The electrics box of our slope mower needs its top closed against rain, 200 a year. Fitters open it to reach the batteries.

Datum: the top edge of the box's front wall, outside. The box is 868 mm wide and 316 mm deep. Its side walls are level for 124 mm back from the datum, then fall at 36.3 degrees. The rear wall ends 141.5 mm below the datum. A hollow rubber seal along the inside stands 3.2 mm above the level edges and 3.8 mm above the sloping ones, and wants 1.2 mm of squeeze. Each side wall has two M6 threads: 63 mm back and 14.5 mm down, and 252 mm back and 112 mm down.

Two satellite antennas on 70 mm magnets stand on top. They need a level place 392 mm each side of the middle and 54 mm back.

Magnets rule out aluminium and plastic, so the lid is 1.5 mm DC01 steel, laser cut, folded and painted.

It follows the box: a flat top 128 mm deep, which takes the antennas' 70 mm magnets, then a slope of 36.3 degrees that sheds water to the rear. Its inner face lies 2 to 2.5 mm above the box's edges, which squeezes the seal by the 1.2 mm asked.

Except at the ridge and the corners, all edges turn down outside the walls, so water drips off past the seal. The lips at front and rear are 15 mm deep and lap the walls by about 11 mm. The side skirts are 28 mm deep, as they carry the four screws 18 mm below the top surface. With the screws in the sides, no hole faces the rain.

The side skirts stop 11 mm short of the ridge on both faces. That leaves the sheet free to bend there; the seal alone closes the gap. They also stop 5 mm behind the front edge and 16 mm short of the rear one, and at these corners too the seal alone keeps water out.

The lid is 869 mm wide between the skirts, which leaves 0.5 mm a side for paint and folding tolerance. At 868 mm it would be just as wide as the box outside, and would not go on. The lips have the same play at front and rear.

The part in CadQuery (millimetres):

```python
"""Lid. x runs across from the box's middle, y to the rear and z up; the brief's datum lies at y = 474, z = 657.5."""

import math
import cadquery as cq

TUBE = 50
CROSS_Y = 499
SHEET = 1.5
BOX_X = 434
BOX_FRONT, BOX_BACK = CROSS_Y - TUBE / 2, 790
LID_TOP, LID_RIDGE, LID_EAVE = 661, 600, 520
LID_LIP, LID_SKIRT, LID_SCREW_DOWN = 15, 28, 18
LID_SLOPE = math.degrees(math.atan2(LID_TOP - LID_EAVE, BOX_BACK + 2 - LID_RIDGE))
CLEAR = {3: 3.2, 4: 4.5, 5: 5.5, 6: 6.6, 8: 9, 10: 11, 12: 13, 16: 17}


def polar(r, degrees, about=(0, 0)):
    return (about[0] + r * math.cos(math.radians(degrees)), about[1] + r * math.sin(math.radians(degrees)))


LID_SCREWS = [((BOX_FRONT + LID_RIDGE) / 2, LID_TOP - LID_SCREW_DOWN), polar(LID_SCREW_DOWN, -90 - LID_SLOPE, polar(170, -LID_SLOPE, (LID_RIDGE, LID_TOP)))]


def outline(plane, points):
    """A closed wire on plane through points (x, y, radius), from a sharp first corner; radius 0 leaves a corner sharp."""
    wire = cq.Workplane(plane).moveTo(*points[0][:2])
    for a, b, c in zip(points, points[1:], points[2:] + points[:1]):
        if not b[2]:
            wire = wire.lineTo(*b[:2])
            continue
        at = cq.Vector(*b[:2])
        u, v = (cq.Vector(*a[:2]) - at).normalized(), (cq.Vector(*c[:2]) - at).normalized()
        half = math.acos(u.dot(v)) / 2
        start, end = at + u * (b[2] / math.tan(half)), at + v * (b[2] / math.tan(half))
        middle = at + (u + v).normalized() * (b[2] / math.sin(half) - b[2])
        wire = wire.lineTo(start.x, start.y).threePointArc((middle.x, middle.y), (end.x, end.y))
    return wire.close()


def folded(plane, points, t, r):
    """The section of a sheet t thick that lies to the left of the line through points; r is the inside radius of its bends."""
    ways = [(cq.Vector(*b) - cq.Vector(*a)).normalized() for a, b in zip(points, points[1:])]
    right, left = [], []
    for p, u, v in zip(points, ways[:1] + ways, ways + ways[-1:]):
        turn, n = u.cross(v).z, cq.Vector(-u.y - v.y, u.x + v.x) * (t / (1 + u.dot(v)))
        radii = (0, 0) if abs(turn) < 1e-9 else (r + t, r) if turn > 0 else (r, r + t)
        right.append((*p, radii[0]))
        left.append((p[0] + n.x, p[1] + n.y, radii[1]))
    return outline(plane, right + left[::-1])


front, back, w = BOX_FRONT - 2, BOX_BACK + 2, BOX_X + 2  # the sheet and 0.5 of play on every side
skirts = [(w, -LID_SKIRT), (w, 0), (-w, 0), (-w, -LID_SKIRT)]
level = cq.Plane(origin=(0, front + 5, LID_TOP), xDir=(1, 0, 0), normal=(0, -1, 0))
slope = cq.Plane(origin=(0, *polar(11, -LID_SLOPE, (LID_RIDGE, LID_TOP))), xDir=(1, 0, 0), normal=(0, *polar(-1, -LID_SLOPE)))

sheet = folded(
    cq.Plane.named("YZ"),
    [(back, LID_EAVE - LID_LIP), (back, LID_EAVE), (LID_RIDGE, LID_TOP), (front, LID_TOP), (front, LID_TOP - LID_LIP)],
    SHEET,
    SHEET,
).extrude(w - 2 * SHEET, both=True)
front_skirts = folded(level, skirts, SHEET, SHEET).extrude(front + 5 - (LID_RIDGE - 11))
slope_skirts = folded(slope, skirts, SHEET, SHEET).extrude(11 + 16 - math.hypot(back - LID_RIDGE, LID_TOP - LID_EAVE))
screws = cq.Workplane("YZ").pushPoints(LID_SCREWS).circle(CLEAR[6] / 2).extrude(w, both=True)

result = sheet.union(front_skirts).union(slope_skirts).cut(screws)
```
